Every valve in a run of 400 a year uses two of these pins, 800 in all: one joins the gate to its folding carriage, the other is the lower pivot of the carriage's two toggle links. Outward from the middle on both sides, the gate's bosses take 5.1 to 8.6 mm, a carriage ear 8.7 to 12.2 mm and a toggle 12.3 to 15.3 mm, all with 4 mm reamed holes; the lower pivot has no bosses, and there the pin must enter endways through 4 mm holes in two outer arms, whose inner faces are 19.8 mm from the middle. The shut gate presses on its bosses with up to 640 N, held mainly by the toggles, and the joints turn in vacuum without grease for 100,000 cycles, with bakes at 150 °C.

A head would not pass through the 4 mm holes in the outer arms, so the pin is plain and held by a clip at each end. The toggles end 15.3 mm from the middle at both joints, so one pin serves both places.

The diameter is 3.96 mm, for 0.04 mm of play. Each boss presses with 320 N, about 6.95 mm inside the toggle that holds it, so the pin bends with some 2,220 N·mm. Its section modulus is 6.1 mm³, which gives about 365 MPa. Annealed 304 would bend for good; 17-4PH does not.

The clip grooves, 3.2 mm across at the root, start 15.4 mm from the middle. That is 0.1 mm outside the toggles, where the pin carries no bending. A 1 mm tail beyond each groove brings the length to 34.2 mm, which fits between the arms.

It is turned from bar with 0.3 mm chamfers to lead it through the holes, then DLC-coated, because no grease is allowed.

CAD program (OpenSCAD, mm):

```openscad
// Centre pin. One carries the gate; a second is the toggles' pivot in the aft carriage.

$fn = 96;

EDGE = 0.3;      // edge break
PLAY = 0.04;     // running play on a diameter
SIDE = 0.1;      // play beside a link
PIN_D = 4;
PIN_HEAD = 6;
PIN_TAIL = 1;
CLIP_GROOVE = 3.2;
CLIP_SLOT = 0.7;
TOGGLE_Z = 12.3;
THIN = 3;
CENTRE_Z = TOGGLE_Z + THIN + SIDE;
eps = 0.01;

// A round boss, or a bore, from z0 to z1.
module disc(d, z0, z1) {
    translate([0, 0, z0])
        cylinder(d = d, h = z1 - z0);
}

module sleeve(d, bore, length) {
    difference() {
        disc(d, 0, length);
        disc(bore, -eps, length + eps);
    }
}

// A round bar from -end to end, with both edges broken.
module bar(d, end) {
    r = d / 2;
    rotate_extrude()
        polygon([
            [0, -end],
            [r - EDGE, -end],
            [r, -end + EDGE],
            [r, end - EDGE],
            [r - EDGE, end],
            [0, end]
        ]);
}

end = CENTRE_Z + CLIP_SLOT + PIN_TAIL;

difference() {
    bar(PIN_D - PLAY, end);
    for (z = [CENTRE_Z, -CENTRE_Z - CLIP_SLOT])      // grooves for DIN 6799 3.2
        translate([0, 0, z])
            sleeve(PIN_HEAD, CLIP_GROOVE, CLIP_SLOT);
}
```
